- Ties the top front of a vanity cabinet together and supports the washstand top.
- Datum: middle of the rail's front edge, at its underside.
- Cabinet sides: inner faces 587 mm to left and right. Each has two 8 mm dowel bores, 12 mm deep, 14 and 46 mm behind the front edge and 9 mm above the underside.
- Two 18 mm dividers stand below, centred 281 mm from the middle, with dowel bores 20 mm deep in their top ends, also 14 and 46 mm back. Dowels are 8 x 30 mm.
- The basin comes forward to 69 mm behind the front edge.
- The top presses down through supports 320 mm from the middle, up to 1,420 N on one when an adult sits on the top's front edge, 25 mm ahead of the rail.
- Its front edge takes a 1 mm band.
- Damp room; 2,000 a year.

The top's supports land 39 mm outside the dividers' centres, so the rail has to bend. Between divider and side it spans 306 mm, and 1,420 N at 39 mm gives 1,420 x 39 x 267 / 306 = 48 Nm. Laid flat, a plywood strip 60 mm wide and 18 mm thick has a modulus of 3,240 mm³ and sees 15 MPa, which plywood carries.

The 60 mm width keeps 9 mm clear of the basin and still spaces the dowels 32 mm apart, so the rail can't twist on them.

End bores are 20 mm deep. With 12 mm in the side, a 30 mm dowel has 2 mm left for glue. The bores in the underside are only 12 mm deep, which leaves 6 mm of board above. The rail is sawn to 1,174 mm and bored in its ends and underside, with no routing.

The part in OpenSCAD (millimetres):

```openscad
// Front rail. The origin is the centre of the board, with the front toward -Y
// and the top toward +Z; the brief's datum is at (0, -30, -9).

$fn = 96;

SIDES = [-1, 1];
FACE_BORE = 12;
CABINET_W = 1210;
DOOR_X = 281.5;
OVERLAY = 9.5;
BOARD = 18;
INNER_W = CABINET_W - 2 * BOARD;
BAY_X = DOOR_X - OVERLAY;
DIVIDER_X = BAY_X + BOARD / 2;
RAIL_W = 60;
DOWEL = 8;
EDGE_BORE = 20;
RAIL_DOWELS = [-16, 16];
eps = 0.01;

// Bores that run from z = 0 up to depth, open at the bottom.
module holes(points, d, depth) {
    for (p = points)
        translate([p[0], p[1], -eps])
            cylinder(d = d, h = depth + eps);
}

blind = [for (s = SIDES, y = RAIL_DOWELS) [s * DIVIDER_X, y]];

module rail() {
    difference() {
        cube([INNER_W, RAIL_W, BOARD], center = true);

        for (s = SIDES)
            translate([s * INNER_W / 2, 0, 0])
                rotate([0, -s * 90, 0])
                    holes([for (y = RAIL_DOWELS) [0, y]], DOWEL, EDGE_BORE);

        translate([0, 0, -BOARD / 2])
            holes(blind, DOWEL, FACE_BORE);
    }
}

rail();
```
